This is the moving half of a hand throttle shaped like a pair of pliers. Positions count from the pivot axis, with x along the handle.

- It turns 25° on a brass journal 15.95 mm in diameter. Between the journal's washer and nut there is 3.15 mm, of which 0.1 to 0.2 should remain as float.
- A 4 mm pin in the fixed half, 14 mm behind the pivot, must stop the lever at idle. At full squeeze the grips meet first, 88 mm out, and take a 400 N grip there.
- A plastic grip slides on from the end. It covers x = 34 to 122, and its channel is 10.6 x 3.4 mm, centred 17 mm to the side.
- A round cap, 40 mm across, sits on the lever with two M2.5 screws on a 32 mm circle, across the handle.
- A spring pushes with up to 24 N, 44 mm out.
- Wet hands, spray. Two a year.

The journal leaves 3.15 mm, so 3 mm sheet gives 0.15 mm of float. Stock sheet can be 0.1 mm or more off its gauge, which would take the float outside 0.1 to 0.2 mm. The fixed half is 3 mm sheet too, and the journal's flange bears on its far side, so its error changes the 3.15 mm as well. Both halves are therefore measured before assembly, and the journal's washer is made thinner by what they exceed 6 mm together, or thicker by what they fall short. I choose stainless 304 for the water, laser-cut flat, since no part of the shape leaves the sheet.

The head is 40 mm across, like the cap. Its eye is cut undersize and reamed to 16 mm, 0.05 mm over the journal. The two cap holes are tapped M2.5 through the full thickness.

An arc slot, 4.6 mm wide at 14 mm radius, takes the stop pin. One end meets the pin at idle. The other leaves about 4° to spare at full squeeze, so the grips always meet first and the pin never sees the 400 N.

From the head the handle cranks out to a tang 10 mm wide, centred 17 mm to the side, that fills the grip's channel. Until the grips meet, the hand works only against the spring, which gives at most 24 x 44 / 50 = 21 MPa. At full squeeze, 400 N spread evenly over the grip's 88 mm bends the 34 mm beyond the meeting point with 400 / 88 x 34² / 2 = 2630 N mm. That is 2630 / 50 = 53 MPa, and 304 yields at about 205 MPa. A short jaw sticks out behind the pivot.

The model, in build123d:

```python
"""Lever."""

import math
from build123d import *

SQUEEZE = 25
HANDLE_T, HEAD_D, TANG_Y, TANG_W, JAW_L = 3, 40, 17, 10, 36
LEVER_L = 122
JOURNAL_D = 16
STOP_R = 14
STOP_D = 4
STOP_SLOT = 4.6
STOP_SPARE = 3
CAP_PCD = 32
CAP_SCREW = 2.5
GRIP_X = 34


def outline(points, plane=Plane.XZ, corner=0):
    with BuildSketch(plane) as sketch:
        Polygon(*points, align=None)
        if corner:
            fillet(sketch.vertices(), corner)
    return sketch.sketch


def handle_outline(length, side):
    """One half of the pliers: jaw, head, crank and tang."""
    inner, outer = TANG_Y - TANG_W / 2, TANG_Y + TANG_W / 2
    points = [(-JAW_L, 0), (-JAW_L, -5), (-8, -13), (8, -2), (GRIP_X - 4, inner), (length, inner), (length, outer), (GRIP_X - 8, outer), (0, 6), (-8, 0)]
    with BuildSketch() as sketch:
        add(outline([(x, side * y) for x, y in points[::side]], Plane.XY, 2))
        Circle(HEAD_D / 2)
    return sketch.sketch


play = math.degrees((STOP_SLOT - STOP_D) / 2 / STOP_R)
with BuildPart() as lever:
    extrude(handle_outline(LEVER_L, -1), HANDLE_T)
    Hole(JOURNAL_D / 2)
    with PolarLocations(CAP_PCD / 2, 2, 90):
        Hole(CAP_SCREW / 2)
    with BuildSketch():  # the pin stops the lever at idle; at full thrust the grips meet first
        with BuildLine(mode=Mode.PRIVATE):
            sweep_of_pin = CenterArc((0, 0), STOP_R, 180 - STOP_SPARE, SQUEEZE + STOP_SPARE - play)
        SlotArc(sweep_of_pin, STOP_SLOT)
    extrude(amount=HANDLE_T, mode=Mode.SUBTRACT)

result = lever.part
```
